- Closes the rear end of a hand mixer's barrel. The mixer (630 g) stands on this part between uses, and may fall on it from 1 m.
- Datum: the flat end of the housing, x pointing out of it, centred on the barrel axis.
- Housing end: a spigot Ø81 mm outside, Ø77 mm inside.
- A loose decorative band sits round the spigot and reaches x = 3 mm. There it measures Ø81.3 mm inside and Ø84.7 mm outside. This part must trap and centre it.
- Housing bosses end at x = 0, with 2.3 mm pilot holes at y ±24.5, z ±25.5 mm.
- Wet worktops; no openings for water.
- Quantity: 150,000 a year.

Standing on a wet worktop calls for a closed, flat end, so the cap is a plain ABS dish with a 2 mm floor. Its outer edge is rounded at 2.5 mm, which leaves a flat 79 mm across to stand on.

A shoulder at x = 3 mm bears on the band's end and traps it. Inside the shoulder a lip of Ø80.9 mm reaches into the band's 81.3 mm bore and centres it. The lip stops 0.4 mm short of the housing, so it can't hold the cap off its bosses.

Four bosses reach down to the housing's own. Screws for the 2.3 mm pilots pass through 3.2 mm holes, with 2.2 mm of plastic under each head. The heads sit in 6.2 mm wells, below the standing face, and fill the only holes. Everything draws along the axis, so the mould needs no slides.

CAD program (CadQuery, mm):

```python
"""Heel cap. The housing's flat end, x = 0 in the brief, lies at x = 174 (SPIGOT_X) here."""

import cadquery as cq

R = 42.5
WALL = 2
SPIGOT_X = 174
CAP_X = 177
HEEL_X = 181
SPIGOT_R = 40.5
HEEL_SCREWS = [(y, z) for y in (-24.5, 24.5) for z in (-25.5, 25.5)]
CLEAR_D = 3.2
WELL_D = 6.2
SCREW_SEAT = 2.2

lip, floor = SPIGOT_X + 0.4, HEEL_X - WALL
cap = (
    cq.Workplane("XY")
    .polyline([
        (floor, 0), (HEEL_X, 0), (HEEL_X, R - 0.3), (CAP_X, R - 0.2),
        (CAP_X, SPIGOT_R), (lip, SPIGOT_R - 0.05), (lip, SPIGOT_R - 1.3),
        (floor, SPIGOT_R - 1.4),
    ])
    .close()
    .revolve(360, (0, 0, 0), (1, 0, 0))
    .faces(">X").edges().fillet(2.5)
)

screws = cq.Workplane("YZ", origin=(SPIGOT_X, 0, 0)).pushPoints(HEEL_SCREWS)
post = cq.Solid.makeCone(4.4, 4.5, floor + 0.5 - SPIGOT_X)
well = cq.Solid.makeCone(WELL_D / 2, WELL_D / 2 + 0.1, 6, cq.Vector(0, 0, SCREW_SEAT))

cap = (
    cap
    .union(screws.eachpoint(lambda loc: post.moved(loc), True))
    .cut(screws.circle(CLEAR_D / 2).extrude(5))
    .cut(screws.eachpoint(lambda loc: well.moved(loc), True))
)

result = cap
```
